A photometer reads a liquid sample through this single-use vessel, which stands in a sprung square pocket. Heights are from the pocket's floor.

- Outside to DIN 58963: 12.5 x 12.5 x 45 mm. Pockets are 12.65 to 13 mm square; a 2 N spring presses on the front or rear.
- Horizontal beam, 3 mm across, centred in the pocket at 8.5, 15 or 20 mm. It must cross 10 ± 0.05 mm of liquid at its centre and miss the side walls wherever the vessel sits.
- 1.5 mL must reach 26.5 mm; 2.5 mL must stay below 40 mm.
- Light from 340 to 900 nm; watery samples, 15 to 40 °C.
- Optical faces clear of pocket walls and bench.
- The correct way round must be visible.
- Entry force 5 N at most.
- Under 3 g, and stable empty on a 10 degree slope.
- 10 million a year, with no handwork after forming.

A plain 10 mm square bore would hold 1.5 mL at only about 17 mm, below the top beam. So the lower part is a slot, 4 to 4.5 mm wide, that opens through shoulders into a square reservoir; 1.5 mL then stands at 28.4 mm.

Clear polystyrene, injection moulded, gives the whole vessel in one shot. The core leaves through the mouth. Its window faces have only 0.2 degrees of draft, which holds the path to 9.96 to 10.04 mm at the three beams; 0.5 degrees would give 9.90 to 10.10.

Corner posts on thin wings carry the outline down, 12 mm wide at the foot. The pockets between them hold walls near 1 mm and mass at 2.3 g, where solid sides would bring it to 3.3 g.

Windows are sunk 0.2 mm, clear of flat walls. A sunk arrow marks the front. Ramps 30 degrees from vertical lift the spring with about 2.7 N, and chamfers guide the other two sides.

CAD program (build123d, mm):

```python
"""Cuvette."""

from math import radians, tan
from build123d import *

SIZE = 12.5
HEIGHT = 45
FOOT_WIDTH = 12
FOOT_CHAMFER = 1.4
LEAD_IN = 0.5          # under the windows and their frames, for the holder's mouth and spring
LEAD_ANGLE = 30
BEAD_WIDTH = 1.2       # the corner beads run on down as posts, of the same depth
BEAD_HEIGHT = 0.15     # at the rim; the side wall falls away below it
CORNER_RADIUS = 0.25
EDGE_RADIUS = 0.15
DRAFT = 0.5
PATH = 10              # the standard light path (DIN 58963)
BEAMS = (8.5, 20)      # the lowest and highest beam of standard holders; the path is exact midway
PATH_DRAFT = 0.2       # in slot and funnel, where more would spoil the path: 9.96 to 10.04 at these beams
MOUTH_WIDTH = 10.4
MOUTH_RADIUS = 0.5     # outside it the rim is flat, for the stripper
FUNNEL_Z = 24.5
SLOT_Z = 20
SLOT_TOP = 4.5
SLOT_BOTTOM = 4
SLOT_RADIUS = 0.1      # leaves a flat 4 wide at the lowest beam: 3 of beam and the play in the widest holder
FLOOR_Z = 1.7
FLOOR_RADIUS = 0.08
WALL = 1
WINDOW_WIDTH = 4.5
WINDOW_HEIGHT = 23
ARROW_WIDTH = 5
ARROW_LENGTH = 6.6
SUNK = 0.2             # windows and arrow lie this far under the face
BEVEL = 35             # on the edges of windows and arrow
CHANNEL_TOP = 22
CHANNEL_X = 5          # from the middle to the post
CHANNEL_DRAFT = 2
POCKET_WIDTH = 8       # between the wings, at the shoulder
KNEE_Z = 19.9          # where the shoulder's underside meets the slot's wall
RECESS_DEPTH = 0.7
RECESS_DRAFT = 10
RECESS_RADIUS = 0.2
GATE_D = 0.8
PIP_Z = 0.3            # the gate's neck, where it tears off clear of the bench


def lean(length, angle=DRAFT):
    return length * tan(radians(angle))


FUNNEL_WIDTH = MOUTH_WIDTH - 2 * lean(HEIGHT - FUNNEL_Z)
FRAME_FOOT = SLOT_BOTTOM / 2 + WALL
FRAME_TOP = SLOT_TOP / 2 + WALL
POST_CHAMFER = FOOT_CHAMFER + BEAD_WIDTH


def post_x(z):
    return (SIZE - (SIZE - FOOT_WIDTH) * (HEIGHT - z) / (HEIGHT - FOOT_CHAMFER)) / 2


def side_x(z):
    return SIZE / 2 - BEAD_HEIGHT - lean(HEIGHT - z)


def room_depth(z):
    return PATH + 2 * lean(min(z, FUNNEL_Z) - sum(BEAMS) / 2, PATH_DRAFT) + 2 * lean(max(z - FUNNEL_Z, 0))


def shoulder_x(z):
    return FRAME_TOP + (FUNNEL_WIDTH - SLOT_TOP) / 2 * (z - KNEE_Z) / (FUNNEL_Z - SLOT_Z)


front, rear = Plane.XZ.offset(SIZE / 2), Plane.XZ.rotated((0, 0, 180)).offset(SIZE / 2)
with BuildPart() as cuvette:
    # Square body, its side walls set back between four corner beads
    for z in (0, HEIGHT):
        with BuildSketch(Plane.XY.offset(z)):
            RectangleRounded(2 * post_x(z), SIZE, CORNER_RADIUS)
            with PolarLocations(post_x(z), 2):
                Trapezoid(SIZE - 2 * BEAD_WIDTH, post_x(z) - side_x(z), 45, rotation=90,
                          align=(Align.CENTER, Align.MIN), mode=Mode.SUBTRACT)
    loft(ruled=True)

    # Slot, funnel and reservoir, with a rounded floor and mouth; the reservoir has the full draft all round
    with BuildPart(mode=Mode.SUBTRACT) as room:
        for z, width in ((FLOOR_Z, SLOT_BOTTOM), (SLOT_Z, SLOT_TOP), (FUNNEL_Z, FUNNEL_WIDTH), (HEIGHT, MOUTH_WIDTH)):
            with BuildSketch(Plane.XY.offset(z)):
                RectangleRounded(width, room_depth(z), SLOT_RADIUS if z <= SLOT_Z else CORNER_RADIUS)
        loft(ruled=True)
        fillet(room.edges().group_by(Axis.Z)[0], FLOOR_RADIUS)
    fillet(cuvette.faces().sort_by(Axis.Z)[-1].inner_wires()[0].edges(), MOUTH_RADIUS)

    # A pocket under each shoulder, between the wings
    with BuildPart(mode=Mode.SUBTRACT):
        for z, x in ((0, FRAME_FOOT), (KNEE_Z, FRAME_TOP), (FUNNEL_Z, shoulder_x(FUNNEL_Z))):
            with BuildSketch(Plane.XY.offset(z)), Locations((x, 0)):
                RectangleRounded(SIZE, POCKET_WIDTH + 2 * lean(FUNNEL_Z - z), CORNER_RADIUS, align=(Align.MIN, Align.CENTER))
        loft(ruled=True)
        mirror(about=Plane.YZ)

    # A round-edged channel beside each post, front and rear, running out at the foot
    with BuildPart(mode=Mode.SUBTRACT) as channels:
        with BuildSketch(front) as outline:
            Polygon((FRAME_FOOT, -WALL), (CHANNEL_X, -WALL), (CHANNEL_X, CHANNEL_TOP),
                    (shoulder_x(CHANNEL_TOP), CHANNEL_TOP), (FRAME_TOP, KNEE_Z), align=None)
            fillet(outline.vertices(), CORNER_RADIUS)
        extrude(amount=-BEAD_WIDTH, taper=CHANNEL_DRAFT)
        fillet(channels.edges().group_by(Axis.Y)[-1], EDGE_RADIUS)
        mirror(about=Plane.YZ)
        mirror(about=Plane.XZ)
    levels = cuvette.edges().filter_by_position(Axis.Z, WALL, CHANNEL_TOP + EDGE_RADIUS).group_by(Axis.Y)
    fillet(levels[0] + levels[-1], EDGE_RADIUS)

    # Two windows, recessed against scratches
    with BuildSketch(front.offset(-SUNK), rear.offset(-SUNK)):
        Rectangle(WINDOW_WIDTH, WINDOW_HEIGHT, align=(Align.CENTER, Align.MIN))
    extrude(amount=SUNK, taper=-BEVEL, mode=Mode.SUBTRACT)

    # Arrow on the face that meets the beam
    with BuildSketch(front.offset(-SUNK)):
        Polygon((0, HEIGHT - ARROW_LENGTH), (ARROW_WIDTH / 2, HEIGHT), (-ARROW_WIDTH / 2, HEIGHT), align=None)
    extrude(amount=SUNK, taper=-BEVEL, mode=Mode.SUBTRACT)

    # Lead-ins along the beam: a ramp under each window and under its frame
    with BuildPart(mode=Mode.SUBTRACT):
        for y, width in ((SIZE / 2 - SUNK, WINDOW_WIDTH), (SIZE / 2, SIZE)):
            with BuildSketch(Plane.YZ):
                Polygon((y - lean(LEAD_IN, LEAD_ANGLE), 0), (SIZE, 0), (SIZE, LEAD_IN), (y, LEAD_IN), align=None)
            extrude(amount=width / 2, both=True)
        mirror(about=Plane.XZ)

    # Lead-ins across it: a chamfer on the wings and a facet under each post
    for sx in (1, -1):
        split(bisect_by=Plane((sx * FOOT_WIDTH / 2, 0, FOOT_CHAMFER), z_dir=(-sx, 0, 1)))
        for sy in (1, -1):
            split(bisect_by=Plane((sx * FOOT_WIDTH / 2, sy * SIZE / 2, POST_CHAMFER), z_dir=(-sx, -sy, 1)))

    # Recess under the floor, round the gate's pip
    with BuildPart(mode=Mode.SUBTRACT) as recess:
        with BuildSketch():
            RectangleRounded(SLOT_BOTTOM, PATH, 2 * CORNER_RADIUS)
        extrude(amount=RECESS_DEPTH, taper=RECESS_DRAFT)
        fillet(recess.edges().group_by(Axis.Z)[-1], RECESS_RADIUS)
    with BuildSketch(Plane.XY.offset(PIP_Z)):
        Circle(GATE_D / 2)
    extrude(amount=RECESS_DEPTH, taper=-RECESS_DRAFT)

result = cuvette.part
```
